An operator with gloves types on a sealed keypad film over a sloped plastic deck. This plate backs the film and carries the electronics beneath. Positions are from its middle, in mm.

- Deck: opening 242 x 174; ten holes of 4.5 at x ±128.5 with y 0, ±92, and at x ±42.8 with y ±92. Spills must stay out.
- Display: visible area 85 x 136 at (62.5, 0), under a clear 2 mm pane; M3 posts at (62.5 ± 47, ±81).
- Key board: M3 posts at x -110 and -15, y 0 and ±77.
- Keys: twelve from (-91.5, 65), pitch 19 in x (four) and 23 in y (three, downward); others at (-52.5, -61), (-90.5, -61), (4, ±45). The smallest pad is 15 across.
- Lamps of 4: x -15, y ±63, ±17.
- Earth: M4 stud at (116, 0).
- Finger force 10 N.
- 150 a year.

The film needs a flat, stiff back, and everything else hangs from it. A plate of 4 mm aluminium 5052-H32 does both. It is laser-cut, because its contours are flat; rebate and groove are milled afterwards.

The plate measures 273 x 200 mm and laps the deck's opening by 15.5 and 13 mm. Within that lap lie the fixing studs and, outside them, a groove 4 mm wide and 1 mm deep for foam. So water meets the seal before it meets a stud hole.

The pane lies in a rebate 2 mm deep, flush with the face, on a lip 2 mm wide and 2 mm thick.

Each key has an 11 mm hole. Under a 15 mm pad this leaves 2 mm of support all round, and 8 mm of metal between neighbouring holes. The posts' holes of 4.2 mm go right through, so standoffs and studs can be pressed in from the face before the film covers them.

The model, in build123d:

```python
"""Panel plate."""

import math
from build123d import *

def tan(a):
    return math.tan(math.radians(a))


PANEL = (273, 200)
PANEL_T = 4
PANEL_STUD_SPAN = (257, 184)
PANEL_STUDS = [(PANEL_STUD_SPAN[0] * (i / 3 - 0.5), PANEL_STUD_SPAN[1] * (j / 2 - 0.5)) for i in range(4) for j in range(3) if i in (0, 3) or j != 1]
GASKET_INSET = 3
GASKET_R = 3
GASKET_GROOVE = (4, 1)
WINDOW_U, WINDOW, WINDOW_R, WINDOW_LAP, PANE_T = 62.5, (85, 136), 2, 2, 2
NUMBER_KEYS = [(-91.5 + 19 * i, 65 - 23 * j) for i in range(4) for j in range(3)]
UNDO_AT, ENTER_AT, RUN_AT, STOP_AT = (-52.5, -61), (-90.5, -61), (4, 45), (4, -45)
KEYS = [*NUMBER_KEYS, UNDO_AT, ENTER_AT, RUN_AT, STOP_AT]
LAMPS, LAMP_D = [(-15, y) for y in (63, 17, -17, -63)], 4
PANEL_EARTH = (116, 0)  # a stud on a patch that is left bare
KEY_HOLE_D, LAMP_HOLE = 11, LAMP_D + 0.2
DISPLAY_HOLES = (94, 162)
CPU_HOLES = [(-110, 77), (-110, -77), (-110, 0), (-15, 77), (-15, -77), (-15, 0)]
DOWN = (Align.CENTER, Align.CENTER, Align.MAX)
CUT = Mode.SUBTRACT


def grid(size, at=(0, 0)):
    return [(at[0] + i * size[0] / 2, at[1] + j * size[1] / 2) for i in (-1, 1) for j in (-1, 1)]


def holes(places, d, depth, tip=False):
    """Holes from each place along its -z; a blind one may end in the drill's point."""
    with Locations(*places):
        Cylinder(d / 2, depth, align=DOWN, mode=CUT)
    if tip:
        with Locations(*places), Locations((0, 0, -depth)):
            Cone(0, d / 2, d / 2 / tan(59), align=DOWN, mode=CUT)


def frame_band(size, radius, width):
    """A band of this width along a rectangle with round corners."""
    with BuildSketch() as band:
        RectangleRounded(size[0] + width, size[1] + width, radius + width / 2)
        RectangleRounded(size[0] - width, size[1] - width, radius - width / 2, mode=CUT)
    return band.sketch


DISPLAY_POSTS = grid(DISPLAY_HOLES, (WINDOW_U, 0))
PANE_REBATE = [side + 2 * WINDOW_LAP for side in WINDOW]
GASKET_LINE = [side - 2 * GASKET_INSET for side in PANEL]

with BuildPart() as plate:
    with BuildSketch():
        RectangleRounded(*PANEL, 2)
        with Locations((WINDOW_U, 0)):
            RectangleRounded(*WINDOW, WINDOW_R, mode=CUT)
        with Locations(*KEYS):
            Circle(KEY_HOLE_D / 2, mode=CUT)
    extrude(amount=PANEL_T)
    with BuildSketch(Plane.XY.offset(PANEL_T)):  # the pane's rebate
        with Locations((WINDOW_U, 0)):
            RectangleRounded(*PANE_REBATE, WINDOW_R)
    extrude(amount=-PANE_T, mode=CUT)
    holes([(*p, PANEL_T) for p in CPU_HOLES + DISPLAY_POSTS], 4.2, PANEL_T)
    holes([(*p, PANEL_T) for p in [*PANEL_STUDS, PANEL_EARTH]], 4, PANEL_T)
    holes([(*p, PANEL_T) for p in LAMPS], LAMP_HOLE, PANEL_T)
    extrude(frame_band(GASKET_LINE, GASKET_R, GASKET_GROOVE[0]), GASKET_GROOVE[1], mode=CUT)

result = plate.part
```
